Two cross ties carry the gantry of a desktop router under its table, and the drive nut pushes the middle of the front one with 94 N, 190 N at peak. On its own that tie bows 0.6 mm; this part must make the two act together. Their facing sides are 50 mm apart, each with 4.5 mm holes at x = ±65, 12 mm below the drive screw's axis.

The 10 mm screw runs across the gap at x = 0. At the rear end of travel a 19 mm coupling on the same axis comes 3.5 mm past the rear tie's face. The bench is 30 mm below the axis. Chips fall here; 400 a year are needed.

A flat plate between the ties turns them into a channel that resists the nut's push in its own plane, where a plate is stiffest. It is PVC, 150 × 50 × 10 mm, routed from sheet. The length carries it 10 mm past the screws at x = ±65.

Ten millimetres leaves 3 mm of material on either side of an M4 edge thread, 11 mm deep, and puts the upper face 2 mm below the drive screw's thread. The coupling would strike that face, so the edge has a half-round notch of 11 mm radius, against the coupling's 9.5. Both long edges have the notch, so the web can be fitted either way round. Between the notches 28 mm of width remains. The four edge threads are tapped in a jig.

CAD program (CadQuery, mm):

```python
"""Yoke web. Joins the ties into one channel, which the drive screw's thrust can neither bend nor rack.

z = 0 is the web's underside, 17 mm below the drive screw's axis; y = 0 is midway between the ties.
"""

import cadquery as cq

THICK_PLATE, THIN_PLATE = 20, 10
PITCH = {3: 0.5, 4: 0.7, 5: 0.8, 6: 1.0, 10: 1.5}
TAP_DRILL = {3: 2.5, 4: 3.3, 5: 4.2, 6: 5.0, 10: 8.5}
RUN_OUT = 3  # pitches of pilot hole under a blind thread
THREAD_DEPTH = {3: 9, 4: 11, 5: 12, 6: 15}  # blind threads in the plates
COUPLING_PASS = 22


def pair(a, y=0, x=0):
    return [(x - a, y), (x + a, y)]


def upright_pair(b, x=0, y=0):
    return [(x, y - b), (x, y + b)]


TIE_YS = (-112, -42)
YOKE_WEB_L, YOKE_WEB_W = 150, TIE_YS[1] - TIE_YS[0] - THICK_PLATE
YOKE_TAPS = pair(65, THIN_PLATE / 2)


def tap(body, side, points, size, depth):
    """A thread at its major diameter, and the pilot hole that runs on under it."""
    face = cq.Workplane("XZ", origin=(0, side * YOKE_WEB_W / 2, 0))
    thread = face.pushPoints(points).circle(size / 2).extrude(side * depth)
    pilot = face.pushPoints(points).circle(TAP_DRILL[size] / 2).extrude(side * (depth + RUN_OUT * PITCH[size]))
    return body.cut(thread).cut(pilot)


web = (
    cq.Workplane("XY")
    .box(YOKE_WEB_L, YOKE_WEB_W, THIN_PLATE, centered=(True, True, False))
    .cut(
        # clear of the coupling, either way round
        cq.Workplane("XY")
        .pushPoints(upright_pair(YOKE_WEB_W / 2))
        .circle(COUPLING_PASS / 2)
        .extrude(THIN_PLATE)
    )
)
for side in (-1, 1):
    web = tap(web, side, YOKE_TAPS, 4, THREAD_DEPTH[4])

result = web
```
